- Takes a snap hook that steadies a marching drum against swinging.
- Fixed to the outer face of the drum's front hoop, a steel bar 18 mm wide and 209 mm in outside radius. That face, at mid-width, is the datum.
- It stands midway between two tension rods, which are 30 degrees away on either side.
- The hook is 6 mm wire, bent to a 9 mm inside radius. It passes through parallel to the drum's axis and needs at least 5 mm of space between the opening and the hoop.
- Load: jerks of 200 N, outward or sideways.
- Outdoors, handled with sweaty hands, bright finish.
- 1,500 pieces a year.

The curved wire is the difficulty. In a straight hole 13 mm long, this hook would need about 8.8 mm of height. I drill the eye to 8 mm and countersink it from both sides at 90 degrees, to 13 mm mouths. That leaves 8 mm of straight hole, where the hook needs only 6.9 mm.

The post is headed from C10C steel, 13 mm across and 19 mm high, with a 2.5 mm radius at the tip to spare hands and straps. The eye's centre is 12 mm up, so the mouths stay 5.5 mm clear of the hoop, and 3 mm of metal is left above the straight hole.

A 2 mm bevel round the foot is filled by a weld. Pulled sideways at the eye, 200 N gives 2.4 N m, or 14 MPa on the weld. Drilling and countersinking are the only cutting, done in a jig. The post is plated together with its hoop.

The model, in CadQuery:

```python
"""Strap post."""

import cadquery as cq

POST_D, POST_H, POST_TIP_R, EYE_H = 13, 19, 2.5, 12
WELD_BEVEL = 2  # round the foot, filled by the weld
STRAP_EYE_D, STRAP_MOUTH_D = 8, 13  # countersunk from both sides, it passes the bend of a 6 mm snap hook
OVERCUT = 1  # the countersinks run on past the post


def make_post_blank():
    return (
        cq.Workplane("XY")
        .circle(POST_D / 2)
        .extrude(POST_H)
        .faces(">Z")
        .edges()
        .fillet(POST_TIP_R)
        .faces("<Z")
        .edges()
        .chamfer(WELD_BEVEL)
    )


def make_strap_eye():
    """The eye along X, with a 90 degree countersink at each end."""
    eye_r = STRAP_EYE_D / 2
    neck_x = POST_D / 2 - (STRAP_MOUTH_D / 2 - eye_r)
    end_x = POST_D / 2 + OVERCUT
    end_r = STRAP_MOUTH_D / 2 + OVERCUT
    return (
        cq.Workplane("XZ", origin=(0, 0, EYE_H))
        .polyline([
            (-end_x, 0),
            (-end_x, end_r),
            (-neck_x, eye_r),
            (neck_x, eye_r),
            (end_x, end_r),
            (end_x, 0),
        ])
        .close()
        .revolve(360, (0, 0, 0), (1, 0, 0))
    )


post = make_post_blank().cut(make_strap_eye())

result = post
```
